- Closes the outer end of a robot's shoulder barrel. Service staff take it off to reach a drive board; visitors see and touch it.
- Datum: the barrel's end face, z = 0, plus outward.
- The barrel is 112 mm across at its end and curves inward there, on a 50 mm radius that begins 18 mm below; the cap should carry that curve on.
- Its bore is 104 mm, 7.5 mm deep. A groove 2.5 mm wide and 1.2 deep, centred at z = −3, already holds an O-ring of 2 mm cord.
- Inside, wires and plugs stand up to z = 25 within 20 mm of the axis.
- Must keep out dust and splashes, and show no screws.
- 500 a year.

No screws may show and the O-ring is already there, so the ring does both jobs: it seals and it holds. The cap's spigot is 103.8 mm across with a shallow neck of 103.2 mm at the ring. At the neck the cord is squeezed from 2 to 1.6 mm, or 20 %. To come off, the cap must force a barb 0.3 mm higher past it. The barb is ramped both ways, so it goes on and off by hand force.

A notch in the rim, 8 mm wide and 0.8 high, takes a blade to start it.

The dome continues the barrel with a 50 mm corner radius and a flat crown of 178.5 mm radius. It rises 32 mm, which leaves the wires 3 mm. The wall is 2.4 mm over the dome and 0.9 to 1.5 at the spigot. At the rim between them it would be up to 5.4 mm, because the inside runs straight out through the spigot, so a groove cores it from below. The inside of the spigot tapers by 2 % so that it leaves the core.

PC-ABS stands knocks and takes a clean white surface straight from the mould. Moulding also repeats the fine barb on every piece.

A solid rim would spoil that surface: its thickest spot would hold a 4.5 mm ball, against a dome of 2.4 mm, and it would sink where visitors see it. So the rim's underside has a ring groove right beside the spigot, 3.5 mm deep, 1.4 mm wide at its mouth and 0.6 mm at its floor. That brings the ball down to 3.2 mm, a third over the dome, and leaves 1.7 mm of skin beside the groove's floor. The mould's ring that forms the groove draws straight off once the core is out, and the barb springs 0.3 mm, or 0.6 %, to let it pass.

The notch opens into the groove. It points down, so splashes drain out there, and the O-ring lies behind both.

The model, in CadQuery:

```python
"""Shoulder cap. A barb, ramped both ways, passes the link's O-ring, which then lies in the neck behind it. A blade in the notch lifts the cap off.
z = 0 is the arm's middle plane; the barrel's end face, the brief's datum, lies at z = 84."""

import math
import cadquery as cq

CAP_WALL, CAP_LIP, CAP_SPIGOT, CAP_LAND, CAP_NOTCH = 2.4, 7, 1.4, 0.8, 8
CAP_RING_Z, CAP_RING_NECK = 3, 0.4  # the O-ring that seals and holds a cap

# The shoulder's barrel: radius; cap seam and crown from the arm's middle plane; corner radius
BARREL_R, SEAM, LENGTH, CORNER = 59.5, 84, 116, 50
CROWN_R = 3 * BARREL_R
SLOPE = math.asin((BARREL_R - CORNER) / (CROWN_R - CORNER))
STRAIGHT = LENGTH - CROWN_R + (CROWN_R - CORNER) * math.cos(SLOPE)


def radius_at(t):
    """The barrel's radius at height t."""
    return BARREL_R - CORNER + math.sqrt(CORNER ** 2 - max(t - STRAIGHT, 0) ** 2)


LIP = math.floor(radius_at(SEAM) - 3.2)


def dome(profile, start, wall=0):
    """Carries a profile up the barrel's rounded corner from height start, and over the crown to the axis, less a wall."""
    corner, crown = CORNER - wall, CROWN_R - wall

    def on_corner(a):
        return BARREL_R - CORNER + corner * math.sin(a), STRAIGHT + corner * math.cos(a)

    def on_crown(a):
        return crown * math.sin(a), LENGTH - CROWN_R + crown * math.cos(a)

    first = math.acos((start - STRAIGHT) / corner)
    return (
        profile.lineTo(*on_corner(first))
        .threePointArc(on_corner((first + SLOPE) / 2), on_corner(SLOPE))
        .threePointArc(on_crown(SLOPE / 2), on_crown(0))
    )


def turned(profile):
    """Closes a profile of (radius, height) and revolves it about the z axis."""
    return profile.close().revolve(360, (0, 0, 0), (0, 1, 0))


def cap_room():
    """The inside of a cap, open through its spigot."""
    r, low = LIP - 0.1 - CAP_SPIGOT, SEAM - CAP_LIP
    core = turned(cq.Workplane("XZ").polyline([(0, low), (r, low), (r - 0.02 * (LENGTH - low), LENGTH), (0, LENGTH)]))
    return turned(dome(cq.Workplane("XZ").moveTo(0, low), low, CAP_WALL)).intersect(core)


r, neck, z, land = LIP - 0.1, LIP - CAP_RING_NECK, SEAM - CAP_RING_Z, SEAM + CAP_LAND

profile = (
    cq.Workplane("XZ")
    .moveTo(0, z - 3.2)
    .lineTo(r - 0.5, z - 3.2)
    .lineTo(r, z - 1.6)
    .lineTo(r, z - 1.2)
    .lineTo(neck, z - 0.6)
    .lineTo(neck, z + 1)
    .lineTo(r, z + 1.6)
    .lineTo(r, SEAM)
    .lineTo(radius_at(land) + 0.03, SEAM)
)
cap = turned(dome(profile, land)).cut(cap_room())

# cores the rim, which would sink if solid
cap = cap.cut(turned(cq.Workplane("XZ").polyline([(r, SEAM), (r + 1.4, SEAM), (r + 0.7, SEAM + 3.5), (r + 0.1, SEAM + 3.5)])))

# toward the limb, and open to the groove
notch = cq.Workplane("XY").box(CAP_NOTCH, 6, CAP_LAND, centered=(True, False, False)).translate((0, -LIP - 6, SEAM))
cap = cap.cut(notch)

result = cap
```
